- Makes one switch rotor drive the next, and works a cover lock as it turns 90°.
- Datum: the rotor axis, and the mid-plane between two housings that stand 3 mm apart.
- The rotors' Ø22 ends lie 1.5 mm either side of the mid-plane. Each end has a slot 10.5 mm wide right across it and a cross slot 8.7 × 16.8 mm. The two facing ends are set at 90° to each other.
- Live knives lie 5 mm down the slots. A contact spring, 8 mm wide, lies 4.4 mm down the cross slots.
- The lock's fork is 32.3 mm wide and needs a round cam with its centre 1.3 mm off the axis, in line with one rotor's slot.
- Torque: up to 4.4 Nm applied suddenly, and 5.9 Nm when the hand pulls against welded contacts.
- Must insulate one pole from the next at 690 V. 90,000 a year.

The piece joins two live rotors, so it is an insulator: PA6-GF30 V0, injection moulded and parted in the middle of its disc.

The disc is 2.6 mm thick, which leaves 0.2 mm to the housing on each side. Its rim is Ø32 and eccentric by 1.3 mm, so the same moulding is also the lock's cam.

Each face has two dogs 10.4 mm wide for the rotor's slot and two teeth 8.6 mm wide for its cross slot. The teeth bear edgewise on the prongs that the slot leaves. The dogs are 5.05 mm high and end about 0.2 mm short of the knives. The teeth are 0.8 mm shorter, to clear the contact spring. The sets on the two faces are turned 90° to each other, as the rotors are. Play is 0.1 mm in each slot, to keep lost angle small along the stack.

The dogs and teeth fit the rotors four ways, and only one works the lock rightly: two of the others leave the cover free to open at ON, over live contacts, and the third keeps it locked at OFF. So the face whose dogs lie square to the rim's offset has a sunk dot, Ø3 and 0.3 mm deep, 14 mm from the axis on the side where the rim stands out farthest. The coupling goes in with the dot in sight and, at OFF, toward the front and the lock's bolt, and every cover must be found locked at ON and free at OFF before the switch is sold.

The part in CadQuery (millimetres):

```python
"""Coupling."""

from math import cos, radians, sin, tan
import cadquery as cq

PITCH = 35
GAP = 3
DRAFT = 0.6
FACE = (PITCH - GAP) / 2
BAR = 3
STATION = 7.5
CLOSED = 45
KNIFE_T = 2
BOW_T, BOW_W = 0.6, 8  # contact spring
JOURNAL = 22
SLOT = 10.4
ROTOR_TURN = 90
CROSS_W, CROSS_L = BOW_W + 0.6, 16.6  # across and over the teeth of a coupling
CAM_D = 32
THROW = 1.3
BOTH = (1, -1)


def polar(r, angle):
    return r * cos(radians(angle)), r * sin(radians(angle))


DOG = FACE - STATION - BAR / 2 - KNIFE_T - 0.15 + 0.2

half = GAP / 2 - 0.2
part = (
    cq.Workplane("YZ")
    .center(*polar(THROW, ROTOR_TURN / 2))
    .circle(CAM_D / 2)
    .extrude(half, both=True)
)
for s in BOTH:
    # each side's plane faces outwards, with its x axis along the slot
    plane = cq.Plane(
        origin=(s * half, 0, 0),
        xDir=(0, *polar(1, 90 + s * CLOSED)),
        normal=(s, 0, 0),
    )

    # journal segments, 14 apart between their inner flats
    journal = cq.Solid.makeCone(
        JOURNAL / 2,
        JOURNAL / 2 - DOG * tan(radians(DRAFT)),
        DOG,
        plane.origin,
        plane.zDir,
    )
    segments = (
        cq.Workplane(plane)
        .rarray(14 + 5, 1, 2, 1)
        .rect(5, SLOT)
        .extrude(DOG, taper=DRAFT)
        .intersect(cq.Workplane(obj=journal))
    )

    # the teeth drive the rotor's prongs edgewise, and end short of the contact spring
    teeth = (
        cq.Workplane(plane)
        .rarray(1, (CROSS_L + SLOT) / 2, 1, 2)
        .rect(CROSS_W, (CROSS_L - SLOT) / 2)
        .extrude(DOG - BOW_T - 0.2, taper=DRAFT)
    )
    part = part.union(segments).union(teeth)

# a sunk dot shows which way the coupling goes in: in sight and, at OFF, toward the lock's bolt
dot = (
    cq.Workplane("YZ", origin=(half, 0, 0))
    .center(*polar(14, ROTOR_TURN / 2))
    .circle(3 / 2)
    .extrude(-0.3)
)
part = part.cut(dot)

result = part
```
